We need the lower half of a box that holds a foam float on top of a pool cleaner. Take the floor of the fork it sits in as zero height, and the rear of the box as zero length.

The fork's cheeks are 48.5 mm apart at the screws and open at 0.55° each toward the front. One 2.9 x 13 thread-forming screw comes through each cheek, which is 2.6 thick, at length 31.5 and height 5. The upper half meets this one at height 18, on an outline 53 long and 48 wide with bevelled corners; its wall is 2.6 thick, and the inner half of that is cut back 1.7 deep. The float's flat underside is at height 8.

The float lifts with about 0.5 N; knocks and drops are the real load. The box sees chlorinated water and sun, and must not come open. 60,000 a year.

Knocks, sun and the need for a permanent joint lead to ASA, moulded as a tray with 2.6 mm walls. A tongue 1.6 mm high fits inside the upper half's cut-back rim and locates it. On the tongue runs a ridge 0.4 mm high, which an ultrasonic weld melts into the other half. That takes one stroke and no screws, and since the float is foam, a small leak would do no harm.

The screws need more length than the wall gives. They reach 10.4 mm past the cheek, so I run a 6 mm boss inward from each side, with a pilot hole that narrows from 2.4 mm at its mouth to 2.2 and stops 1.65 mm short of the boss's end. The bosses top out at height 8 and so also carry the float. Small round pads on the outside meet the cheeks, so each screw clamps solid plastic and does not bend the cheek inward.

The part in build123d (millimetres):

```python
"""Nose base: the lower half of the float's box. X is the brief's length plus 48, and Z its height plus 93."""

import functools
import math
from build123d import *

DRAFT = 0.7
FORK_U, FORK_HALF, FORK_S = 93, 24.1, 66
NOSE_SEAM_U, NOSE_STEP = 111, 1.6
DIRECTOR_H, DIRECTOR_W = 0.4, 0.6
NOSE_WALL, NOSE_ROUND = 2.6, 4
NOSE_TOP, NOSE_SLOPE, NOSE_CROWN_R = (88, 0, 131), 38, 48
NOSE_SIDES = [((101, 0), 0, 10, 6), ((101, 12), 42, 10, 5), ((80, 24), 90, 1, 0.6),  # point on the seam, bearing, lean above, lean below
              ((48, 15), 135, 5, 12), ((48, 0), 180, 25, 12)]
NOSE_FACETS = [((68, 17, 143), (-0.1, 0.9, 0.4)), ((67, 0, 150), (-0.35, 0, 0.94))]  # point, outward normal
NOSE_SCREW, NOSE_PILOT = (79.5, 98), 2.3
NOSE_BOSS_D = 6
NOSE_BOSS_Y = 11
NOSE_PAD_D = 5.6


def polar(r, degrees):
    return Vector(r * math.cos(math.radians(degrees)), r * math.sin(math.radians(degrees)))


def lean(depth, degrees=DRAFT):
    return depth * math.tan(math.radians(degrees))


def badge_plane():
    slope = math.radians(NOSE_SLOPE)
    return Plane(origin=NOSE_TOP, x_dir=(0, 1, 0), z_dir=(math.cos(slope), 0, math.sin(slope)))


def nose_crown(inset):
    top = badge_plane()
    with BuildPart(mode=Mode.PRIVATE) as p:
        with Locations(Plane(origin=top.origin - top.z_dir * NOSE_CROWN_R, x_dir=-top.z_dir, z_dir=top.y_dir)):
            Cylinder(NOSE_CROWN_R - inset, 140)
    return p.part


@functools.cache
def nose(way, inset):
    """The nose above (1) or below (-1) its seam, solid, inset from its skin."""
    facets = NOSE_FACETS[:] if way > 0 else [((80, 0, FORK_U), (0, 0, -1))]
    for (s, y), bearing, above, below in NOSE_SIDES:
        facets.append(((s, y, NOSE_SEAM_U), (*tuple(polar(1, bearing))[:2], lean(1, above if way > 0 else -below))))
    with BuildPart(mode=Mode.PRIVATE) as p:
        with Locations((80, 0, NOSE_SEAM_U + way * 40)):
            Box(100, 100, 80)
        for (s, y, u), (ns, ny, nu) in facets:
            for side in (1, -1) if y else (1,):
                split(bisect_by=Plane(origin=(s, side * y, u), z_dir=(ns, side * ny, nu)).offset(-inset), keep=Keep.BOTTOM)
        if way > 0:
            add(nose_crown(inset), mode=Mode.INTERSECT)
        if not inset:
            fillet([e for e in p.edges() if min(abs(e.center().Z - u) for u in (NOSE_SEAM_U, FORK_U)) > 0.01], NOSE_ROUND)
        if not inset and way < 0:
            fillet(p.edges().group_by(Axis.Z)[0], NOSE_ROUND / 2)
    return p.part


def seam_outline(inset):
    with BuildSketch(Plane.XY.offset(NOSE_SEAM_U), mode=Mode.PRIVATE) as s:
        add(Pos(0, 0, -NOSE_SEAM_U) * nose(-1, NOSE_WALL).faces().sort_by(Axis.Z)[-1])
        if inset < NOSE_WALL:
            offset(amount=NOSE_WALL - inset)
    return s.sketch.face()


def director():
    """The ridge on the base's tongue that the ultrasonic weld melts into the cap."""
    middle, foot = 0.75 * NOSE_WALL + 0.05, NOSE_STEP - 0.01
    with BuildPart(mode=Mode.PRIVATE) as p:
        for side, mode in ((1, Mode.ADD), (-1, Mode.SUBTRACT)):
            loft([Pos(0, 0, foot) * seam_outline(middle - side * DIRECTOR_W / 2), Pos(0, 0, NOSE_STEP + DIRECTOR_H) * seam_outline(middle - side * 0.03)], ruled=True, mode=mode)
    return p.part


@functools.cache
def make_nose_base():
    s, u = NOSE_SCREW
    with BuildPart() as p:
        add(nose(-1, 0))
        extrude(seam_outline(NOSE_WALL / 2 + 0.1), amount=NOSE_STEP, dir=(0, 0, 1))
        add(nose(-1, NOSE_WALL), mode=Mode.SUBTRACT)
        extrude(seam_outline(NOSE_WALL), amount=2 * NOSE_STEP, dir=(0, 0, 1), mode=Mode.SUBTRACT)
        add(director())
        for side in (1, -1):
            with BuildPart(mode=Mode.PRIVATE) as boss:
                with BuildSketch(Plane.XZ.offset(side * NOSE_BOSS_Y)):
                    with BuildLine():
                        r, foot = NOSE_BOSS_D / 2, FORK_U + 1
                        Polyline((s - r, u), (s - r - 0.15, foot), (s + r + 0.15, foot), (s + r, u))
                        ThreePointArc((s + r, u), (s, u + r), (s - r, u))
                    make_face()
                extrude(amount=side * (FORK_HALF - NOSE_WALL / 2 - NOSE_BOSS_Y))
                split(bisect_by=Plane(origin=(s, -side * (NOSE_BOSS_Y + 0.05), FORK_U), z_dir=(0, -side, -0.02)))
            add(boss.part)
            # a pad that the fork's cheek is screwed down on, and the pilot hole
            face = FORK_HALF + lean(s - NOSE_PAD_D / 2 - FORK_S, 0.55)
            with BuildSketch(Plane.XZ.offset(side * face)):
                with Locations(NOSE_SCREW):
                    Circle(NOSE_PAD_D / 2)
            extrude(amount=-side * NOSE_WALL / 2)
            with BuildSketch(Plane.XZ.offset(side * (NOSE_BOSS_Y + 1.8))):
                with Locations(NOSE_SCREW):
                    Circle(NOSE_PILOT / 2 - 0.05)
            extrude(amount=FORK_HALF, dir=(0, -side, 0), taper=-0.55, mode=Mode.SUBTRACT)
    return p.part


result = make_nose_base()
```
